- Hand-operated nut that clamps a vise's swivel.
- Datum: its seat, a 16 mm spot face with a 10.5 mm hole.
- An M10 x 1.5 bolt stands 11.2 mm above the seat when clamped.
- A 6 mm bar must slide through it to turn it, and is kept in by its 7.6 mm ends. The bar needs to run about 17 mm above the seat to clear the casting.
- On one side, the raised rim round a nameplate stands 10 mm from the nut's axis. The bar's end has to pass it when slid in.
- Bolt pull 2.25 kN, from 4.5 N m by hand.
- Damp workshop, often touched.
- 40,000 a year.

A tall round nut puts the bar high enough and leaves room beside the nameplate. It is 14 mm across and 22 mm high, turned from free-cutting 11SMnPb30 bar and zinc plated. The pull is modest, and 2 mm of wall round the M10 thread carries it.

The thread is 13.5 mm long from the seat. The cross hole, 6.2 mm wide and 17 mm up, starts just above it, so the tap drill can run out into that hole. The bolt's tip stays nearly 3 mm below the bar. The top is closed, which keeps most dirt off the thread.

Both mouths of the cross hole are countersunk to 8.2 mm. The bar's end sinks into them and stands less than 1 mm out of the nut, so it passes the nameplate's rim. Both rims are chamfered by 0.5 mm.

The part in FreeCAD (millimetres):

```python
"""Lock nut."""

import math

import FreeCAD as App
import Part
from FreeCAD import Vector

LOCK_D = 10
LOCK_PITCH = 1.5
LOCK_NUT_D, LOCK_NUT_H, LOCK_CHAMFER, LOCK_THREAD_L, LOCK_DRILL_L, LOCK_BAR_Z = 14, 22, 0.5, 13.5, 16, 17
LOCK_BAR_HOLE = 6.2
LOCK_SINK_D = 8.2  # the bar's end sinks into the nut to pass the nameplate


def drilled(d, depth, thread, point=140):
    """Blind hole up from the origin that ends in the drill's point; thread is (size, length)."""
    thread_d, thread_l = thread
    tip = d / 2 / math.tan(math.radians(point / 2))
    return Part.makeCylinder(thread_d / 2, thread_l).multiFuse([
        Part.makeCylinder(d / 2, depth),
        Part.makeCone(d / 2, 0, tip, Vector(0, 0, depth)),
    ]).removeSplitter()


nut = Part.makeCylinder(LOCK_NUT_D / 2, LOCK_NUT_H)
rims = [e for e in nut.Edges if isinstance(e.Curve, Part.Circle)]
nut = nut.makeChamfer(LOCK_CHAMFER, rims)
nut = nut.cut(drilled(LOCK_D - LOCK_PITCH, LOCK_DRILL_L, thread=(LOCK_D, LOCK_THREAD_L))).removeSplitter()

for side in (1, -1):
    start = Vector(side * LOCK_NUT_D / 2, 0, LOCK_BAR_Z)
    inward = Vector(-side, 0, 0)
    hole = Part.makeCylinder(LOCK_BAR_HOLE / 2, LOCK_NUT_D / 2 + 1, start, inward)
    sink = Part.makeCone(LOCK_SINK_D / 2, 0, LOCK_SINK_D / 2, start, inward)  # 90 degrees
    nut = nut.cut(hole.fuse(sink)).removeSplitter()

result = nut
Part.show(result)
```
